Coin trays hang in their cabinet by grooves in their sides, and this is the strip on which a groove slides. There are 52 in a cabinet, so 2,600 a year.

It is glued into a slot in the cabinet's wall, 4.2 high and 3 deep, with 383 mm of length to fill. In the end walls the slot closes in a 2.1 mm radius at the front; in the middle wall it is open. The tray's side runs 0.75 from the wall when centred, and can shift until it touches. Its groove is 4.5 high and 3.5 deep, open at the rear.

A full tray weighs 14 N on two strips. Three-quarters drawn, it levers about 15 N onto the front end of each. Members take trays out and put them back many times a day, often without looking. Nothing oily may reach the coins.

The tray rubs here each time it moves, so I choose maple, hard and close-grained, with the grain along the strip and paraffin wax on the running faces only.

The strip is 4 high, which leaves 0.5 mm of play in the tray's groove, and 6.5 deep: 3 in the wall and 3.5 outside. With the tray centred it reaches 2.75 into the groove. With the tray pushed right over to the other wall it still holds 2 mm, so the tray cannot drop off.

Both ends are rounded to a 2 mm radius. This leads the groove on when a tray is offered up blind. Since both ends are alike, the strip has no front or rear and one length of 383 serves every place.

It is sawn from planed stock, and the ends are routed.

CAD program (FreeCAD, mm):

```python
"""Runner. Its round ends lead a tray's groove on."""

import FreeCAD as App
import Part
from FreeCAD import Vector

DEPTH = 430
LIPPING = 3
BACK, BACK_INSET = 6, 8
BAY_FRONT, BAY_REAR = 30, DEPTH - BACK_INSET - BACK
PARTITION_FRONT = BAY_FRONT + LIPPING
RUNNER_H, RUNNER_IN, RUNNER_OUT = 4, 3, 3.5  # thickness, let in, standing out
RUNNER_L = BAY_REAR - PARTITION_FRONT

r = RUNNER_H / 2
x = RUNNER_L / 2 - r  # centre of a round end

outline = Part.Wire([
    Part.LineSegment(Vector(-x, -r, 0), Vector(x, -r, 0)).toShape(),
    Part.Arc(Vector(x, -r, 0), Vector(x + r, 0, 0), Vector(x, r, 0)).toShape(),
    Part.LineSegment(Vector(x, r, 0), Vector(-x, r, 0)).toShape(),
    Part.Arc(Vector(-x, r, 0), Vector(-x - r, 0, 0), Vector(-x, -r, 0)).toShape(),
])

result = Part.Face(outline).extrude(Vector(0, 0, -RUNNER_IN - RUNNER_OUT))
Part.show(result)
```
